A robot's welding torch has a neck that must come off for service and return to the same place, and this part is its plug: it carries 350 A and shielding gas from a brass socket into a copper tube of 11.11 mm diameter with a 6.3 mm bore, and a 3.2 mm wire liner runs through it. Counting forward from the socket's flat face, the socket has a 14 mm bore, 14 mm deep, and a 3 mm key pin that stands out 3 mm at 10.3 mm from the axis; an insulating wall of 28 mm bore surrounds the face for 5 mm, and beyond it a nut presses an insulating cone of 16 mm bore against the plug. The tube's glass sleeve starts 22 mm ahead of the face. The joint must be gas-tight and stand the heat of the arc; 1,000 a year.

Current, gas and position are kept apart. Brass C360 conducts well enough, solders and turns fast, so the plug is turned from bar.

Current crosses a flat flange of 27 mm diameter, pressed on the socket's face: about 345 mm² inside the chamfers and beside the key slot, or 1 A/mm². The flange is 5.5 mm thick and so stands 0.5 mm proud of the insulating wall; the nut's force reaches the contact and not the wall.

Gas is sealed on a 13.96 mm spigot, 13 mm long, with a groove for a 1.5 mm O-ring. The 7 mm bore leaves an annulus of 30 mm² round the liner.

The spigot centres the neck, and a radial slot in the flange, 3.5 mm deep, takes the key pin and sets the angle.

In front, an 11.2 mm bore, 15 mm deep, holds the copper tube with a thin gap for silver solder. The 15.8 mm outside fits the cone and ends where the glass sleeve starts.

The part in CadQuery (millimetres):

```python
"""Neck holder. Forward is +X, and the socket's flat face lies at x = 48."""

import cadquery as cq

SLIP = 0.02
GROOVE_DEPTH = 1.2
GROOVE_W = 2
SENSOR_END = 53
NECK_FACE = 48
NECK_PILOT = 14
NECK_D = 11.112
NECK_SEAT = 11.2
CONDUCTOR = (NECK_D, 2.4, 55, 0)
NECK_SLEEVE = (13.4, 1.1, 70, 14)

START, SEAT, END = 35, CONDUCTOR[2], NECK_SLEEVE[2]
FLANGE_END = SENSOR_END + 0.5
PILOT_R = (NECK_PILOT - 0.04) / 2
FLANGE_R = 27 / 2
SLEEVE_R = 15.8 / 2
BORE_R = 7 / 2
SEAT_R = NECK_SEAT / 2
EDGE = 0.5

KEY_SPOT = (0, 10.3)
KEY_D = 3
KEY_LENGTH = 6

# The corners (level, radius) of the turned steps, each outer corner chamfered.
outside = [
    (START, PILOT_R - EDGE),
    (START + EDGE, PILOT_R),
    (NECK_FACE, PILOT_R),
    (NECK_FACE, FLANGE_R - EDGE),
    (NECK_FACE + EDGE, FLANGE_R),
    (FLANGE_END - EDGE, FLANGE_R),
    (FLANGE_END, FLANGE_R - EDGE),
    (FLANGE_END, SLEEVE_R),
    (END - EDGE, SLEEVE_R),
    (END, SLEEVE_R - EDGE),
]
inside = [
    (START, BORE_R + EDGE),
    (START + EDGE, BORE_R),
    (SEAT - EDGE, BORE_R),
    (SEAT, BORE_R + EDGE),
    (SEAT, SEAT_R),
    (END - EDGE, SEAT_R),
    (END, SEAT_R + EDGE),
]
holder = (
    cq.Workplane("XY")
    .polyline(outside + inside[::-1])
    .close()
    .revolve(360, (0, 0, 0), (1, 0, 0))
)

groove_floor = NECK_PILOT / 2 - GROOVE_DEPTH
groove = (
    cq.Workplane("YZ", origin=(38, 0, 0))
    .circle(groove_floor + GROOVE_W)
    .circle(groove_floor)
    .extrude(GROOVE_W)
)

# The pilot centres the mating piece, so its dowel sits in a radial slot that only clocks it.
slot_w = KEY_D + 2 * SLIP
dowel_slot = (
    cq.Workplane("YZ", origin=(NECK_FACE, 0, 0))
    .center(*KEY_SPOT)
    .slot2D(2 * 0.3 + slot_w, slot_w, 90)
    .extrude(KEY_LENGTH / 2 + 0.5)
)

result = holder.cut(groove).cut(dowel_slot)
```
